Six parallel wires take the load current from the top of each power chip to a copper land beside it. Design one of them; a bonding machine attaches it.

Datum: the land's surface is z = 0, and x runs from land to chip, in mm.
- The land ends at x = 5.5.
- The chip's top is at z = 0.4. Its aluminium source pad spans x = 14 to 21.5 and is 7.5 wide.
- Between them lie signal tracks at another potential, with parts up to 0.4 high, which the wire must clear.
- Two finer wires, 0.3 thick, run along the chip's centreline, one arched over the other; three of the six go on each side of them.
- A copper plate hangs overhead at z = 6.2.
- The six share 44 A rms.
- The chip heats and cools by 80 K, over and over.
- 1,920,000 a year.

Each wire carries 44 / 6 = 7.3 A rms. Aluminium of 0.5 mm diameter bonds cold to the chip's aluminium pad, and six wires at 1 mm pitch fit across it with the centreline left free. At 37 A/mm² the 13 mm loop warms only about 5 K above its ends, since both ends are cooled.

There are three flat stitches, each set out 1.2 mm long: one on the land at x = 4.5 and two on the chip, at 15.55 and 19.75. As drawn, the bends take 0.35 mm off every end that rises, so the outer two are flat for 0.85 mm and the middle one for only 0.5 mm. The bonding wedge must press all three flat over the full 1.2 mm, and the bends must start beyond that. The second stitch on the chip spreads the current over the pad instead of crowding it at the near edge.

Each loop rises a third of the distance between its stitches, so it can flex as the chip and land move. The long one tops out at 4.0 mm, well above the tracks and 2.2 mm below the plate. The bends have a 0.75 mm radius on the centreline, to spare the soft wire.

The part in CadQuery (millimetres):

```python
"""Source wire."""

from math import radians, tan
import cadquery as cq

SOURCE_X = 5.5
CHIP_T = 0.4
CHIP_X = 17.75
HEAVY_D = 0.5
BOND_L, BOND_SQUASH, LOOP_ANGLE, LOOP_R = 1.2, 0.02, 50, 0.75
SOURCE_BONDS = [(SOURCE_X - 1, 0), (CHIP_X - 2.2, CHIP_T), (CHIP_X + 2, CHIP_T)]  # (x, z) of each stitch


def wire_path(bonds, d):
    """Middle line (x, z) of a bond wire: flat at each stitch, with loops a third as high as they are long."""
    seats = [(x, z + d / 2 - BOND_SQUASH) for x, z in bonds]
    path, slope = [(seats[0][0] - BOND_L / 2, seats[0][1])], tan(radians(LOOP_ANGLE))
    for (x0, z0), (x1, z1) in zip(seats, seats[1:]):
        x0, x1 = x0 + BOND_L / 2, x1 - BOND_L / 2
        top = (z0 + z1) / 2 + (x1 - x0) / 3
        path += [(x0, z0), (x0 + (top - z0) / slope, top), (x1 - (top - z1) / slope, top), (x1, z1)]
    return path + [(seats[-1][0] + BOND_L / 2, seats[-1][1])]


bonds = SOURCE_BONDS
d = HEAVY_D

path = wire_path(bonds, d)
middle = cq.Wire.makePolygon([cq.Vector(x, 0, z) for x, z in path]).fillet(LOOP_R)
wire = cq.Workplane("YZ", origin=(path[0][0], 0, path[0][1])).circle(d / 2).sweep(middle)

result = wire
```
